A robot tool coupling has seats for electrical modules that many buyers add later or never. Until then each seat needs a filler that keeps out dirt and splashes.

Datum: seat floor z = 0, on the axis of the seat's hole; y points to the body's outer face.
- Seat: slot 7 mm wide, with a round inner end 8.5 mm behind the hole and its open end at the outer face, y 3.8.
- The mating face of the coupling is at z 12. Nothing may stand above it.
- Under the floor: a 3.3 mm web with a 4.2 mm hole, and a 7.5 mm wide notch for access from below.
- The customer must be able to remove it with a key.
- 5 to 80 °C, no load beyond handling; keep it light.
- Volume: 4,000 a year.

With no load to carry, the filler follows the coupling's need for low mass: aluminium 7075-T6, milled from flat bar and hard anodised.

It copies the slot with 0.06 mm of play at its sides and inner end, and ends flush with the outer face. At 11.8 mm high it stays 0.2 mm under the mating face, so it can never hold the two halves apart.

The screw comes from below, through the web, which leaves the mating face unbroken. It is a shoulder screw, 4 × 6 mm with an M3 thread. Its shoulder passes the 3.3 mm web and stands 2.7 mm in a 4.2 mm bore in the filler, which keeps the filler from sliding out of the open end. That bore is 2.9 mm deep, so the shoulder does not bottom and the head can pull the filler down.

The threaded hole stops 0.6 mm short of the top, so it lets nothing through.

The part in FreeCAD (millimetres):

```python
"""Module filler. Closes a module seat. Origin on its screw, at the seat's floor."""

import FreeCAD as App
import Part
from FreeCAD import Vector

EDGE = 0.4  # chamfer on outer edges
SUNK = 0.2  # the filler lies this far under the mating face, 0.1 at the least, so that the two halves seat on each other alone
M3 = (3, 0.5, 2.5)
MODULE_W = 7
MODULE_L = 12.3
MODULE_H = 12
MODULE_SCREW_IN = 3.8  # from the body's outer face
SHOULDER_HOLE = 4.2
FILLER_PLAY = 0.06
FILLER_BORE_L, FILLER_THREAD_L, FILLER_DRILL_L = 2.9, 10.45, 11.2


def filler_plan():
    """About its screw, with the outer face toward +Y."""
    r = MODULE_W / 2 - FILLER_PLAY
    end = MODULE_SCREW_IN - (MODULE_L - FILLER_PLAY)
    left, right = Vector(-r, end + r, 0), Vector(r, end + r, 0)
    outer_left, outer_right = Vector(-r, MODULE_SCREW_IN, 0), Vector(r, MODULE_SCREW_IN, 0)
    return Part.Face(Part.Wire([
        Part.Arc(left, Vector(0, end, 0), right).toShape(),
        Part.LineSegment(right, outer_right).toShape(),
        Part.LineSegment(outer_right, outer_left).toShape(),
        Part.LineSegment(outer_left, left).toShape(),
    ]))


height = MODULE_H - SUNK
filler = filler_plan().extrude(Vector(0, 0, height))
outer_edge = [e for e in filler.Edges
              if abs(e.CenterOfMass.y - MODULE_SCREW_IN) < 1e-4 and abs(e.CenterOfMass.z - height) < 1e-4]
filler = filler.makeChamfer(EDGE, outer_edge)
for d, depth in ((SHOULDER_HOLE, FILLER_BORE_L), (M3[0], FILLER_THREAD_L), (M3[2], FILLER_DRILL_L)):
    filler = filler.cut(Part.makeCylinder(d / 2, depth))

result = filler
Part.show(result)
```
